Background: a hand punch's brass anvil sits on the outside of a 2 mm steel jaw, with its stem through the sheet. An M4 screw pulls the stem from behind. This part passes the screw's pull to the jaw.

- The stem is 6.5 mm across, with two flats 5.5 mm apart, and stands 5 mm out of the sheet's rear face, which is the datum.
- The stem passes through a slot 7 mm long and 5.7 mm wide.
- The jaw is a channel, 14.4 mm wide inside, with 4 mm bend radii beside the seat.
- Screw: M4 x 8 button head, 7.6 mm across. At least 5 mm of it must engage the stem.
- The joint must clamp the sheet, not the stem's end.
- Dry indoor use, exposed to the hand.
- 100,000 a year.

The screw has to pull against the sheet while the stem stands 5 mm proud of it, so the sleeve is a cup over the stem. Its bore is 5.4 mm deep, which leaves 0.4 mm between the stem's end and the floor, and the clamp closes on the jaw.

The floor is 1.6 mm thick with a 4.3 mm hole. The 8 mm screw then enters the stem by 8 - 1.6 - 0.4 = 6 mm.

The bore is 6.7 mm, 0.2 mm over the stem, and the outside 9 mm. Both outer edges are bevelled by 0.7 mm. The rim is therefore 7.6 mm across where it meets the sheet, and the channel's bends have risen less than 0.05 mm there. A square 9 mm rim would ride up by 0.2 mm.

With no undercut, it can be cold headed from C10C steel and pierced, then blackened.

The model, in FreeCAD:

```python
"""Anvil sleeve."""

import FreeCAD as App
import Part
from FreeCAD import Vector

PLAY = 0.2  # of the bore over the stem, on the diameter
M4_CLEAR = 4.3
STEM_D = 6.5
SLEEVE_D, SLEEVE_L, SLEEVE_EDGE = 9, 7, 0.7
SLEEVE_FLOOR = 1.6

sleeve = Part.makeCylinder(SLEEVE_D / 2, SLEEVE_L)
rims = [e for e in sleeve.Edges if isinstance(e.Curve, Part.Circle)]
sleeve = sleeve.makeChamfer(SLEEVE_EDGE, rims)

bore = Part.makeCylinder((STEM_D + PLAY) / 2, SLEEVE_L - SLEEVE_FLOOR + 1, Vector(0, 0, -1))
screw_hole = Part.makeCylinder(M4_CLEAR / 2, SLEEVE_L + 2, Vector(0, 0, -1))
sleeve = sleeve.cut(bore).cut(screw_hole)

result = sleeve
Part.show(result)
```
